- Two ring magnets, one above and one below, hold a pump shaft at its height by pulling on this part. It turns at 21,000 rpm in vacuum.
- Datum: a shaft shoulder that faces down, 24.7 mm across. Below it the shaft is 20.98 mm, then M20 × 1 for a nut 32 mm wide.
- Pole faces: 17.8 and 26.6 mm below the shoulder. Each magnet has an inner pole of 41 to 50 mm diameter and an outer one of 71 to 79.9 mm. One pulls about 300 N.
- The wall round the disc has an 80 mm bore.
- Touchdown bearing: bore 25 mm, its lower face 0.2 mm above the shoulder. It must stop the shaft's rise before anything touches a pole.
- The rotating group needs a lower plane for balancing, worked from below.
- Yearly need: 300.

The part must be magnetic, and strong enough to spin. Its rim runs at 0.039 × 2,200 = 86 m/s, so the stress is of the order of 7,850 × 86² = 58 MPa. 42CrMo4 bar as sold, at about 30 HRC, has ample strength. The poles are rings, so the field hardly changes as the disc turns, and solid steel will do. It is turned, then ground on the faces that set the gaps.

The disc is 78 mm across and 8 mm thick, which leaves 0.4 mm to each magnet and 1 mm to the wall.

A 30 mm hub rises through the upper magnet to the shaft's shoulder, 26.2 mm above the disc's underside. Its end overlaps the touchdown bearing's inner ring and lands after 0.2 mm, with 0.2 mm still left at the poles.

Twelve M4 holes on a 60 mm circle take balancing screws. They lie between the two poles, so they take nothing from the pole area.

The part in FreeCAD (millimetres):

```python
"""Thrust disc, upright as in the pump. z = 0 is its underside; the shaft's shoulder, the brief's datum, is at z = 26.2."""

import math

import FreeCAD as App
import Part
from FreeCAD import Vector

TRIM_SCREWS = {"m": 4, "circle": 60, "count": 12, "start": 15}  # the lower plane, in the thrust disc between the poles; set in vacuum epoxy
EDGE = 0.5
COLUMN_TOP = 323
UPPER_BEARING = (50, 80, 16)
LOWER_BEARING = (25, 47, 12)
LIP_T = 3
END_GAP = 0.2
MAGNET_GAP = 0.4
CORE_H = 25
SENSOR_H = 20
DISTANCE_H = 20
MOTOR_H = 40
COLLAR_D = 30
HOUSING_GAP = 1
POT_H = 18
DISC_D = 78
DISC_T = 8
DISC_BORE = 21
UPPER_BEARING_Z = COLUMN_TOP - UPPER_BEARING[2]
UPPER_CORE_Z = UPPER_BEARING_Z - SENSOR_H - CORE_H
MOTOR_Z = UPPER_CORE_Z - DISTANCE_H - MOTOR_H
LOWER_CORE_Z = MOTOR_Z - DISTANCE_H - CORE_H
HOUSING_Z = LOWER_CORE_Z - SENSOR_H - HOUSING_GAP - LIP_T
POT_Z = HOUSING_Z - 2 * LOWER_BEARING[2]
DISC_Z = POT_Z - POT_H - MAGNET_GAP - DISC_T


def polar(r, angle, z=0):
    return Vector(r * math.cos(math.radians(angle)), r * math.sin(math.radians(angle)), z)


def spots(screws):
    return [polar(screws["circle"] / 2, screws["start"] + k * 360 / screws["count"]) for k in range(screws["count"])]


def outline(*corners):
    """Half a turned section, from corners (r, z) or (r, z, chamfer)."""
    points = []
    for before, (r, z, *size), after in zip(corners[-1:] + corners, corners, corners[1:] + corners):
        shares = [(to, size[0] / math.dist(to[:2], (r, z))) for to in (before, after) if size]
        points += [(r + (to[0] - r) * s, z + (to[1] - z) * s) for to, s in shares] or [(r, z)]
    return points


def section(points):
    corners = [Vector(r, 0, z) for r, z in points]
    return Part.Face(Part.makePolygon(corners + corners[:1]))


def plain_holes(where, d, depth):
    return [Part.makeCylinder(d / 2, depth + 2, p - Vector(0, 0, 1)) for p in where]


DISC_HUB_H = POT_Z - END_GAP - DISC_Z


def disc_outline(stock=0):
    bore, top = DISC_BORE / 2 - stock, DISC_HUB_H + stock
    return outline((bore, -stock, EDGE + 2 * stock), (DISC_D / 2, -stock, EDGE + stock), (DISC_D / 2, DISC_T + stock, EDGE + stock),
                   (COLLAR_D / 2, DISC_T + stock, 2 - stock), (COLLAR_D / 2, top), (bore, top, EDGE + 2 * stock))


disc = section(disc_outline()).revolve(Vector(0, 0, 0), Vector(0, 0, 1), 360)
disc = disc.cut(plain_holes(spots(TRIM_SCREWS), TRIM_SCREWS["m"], DISC_T))

result = disc
Part.show(result)
```
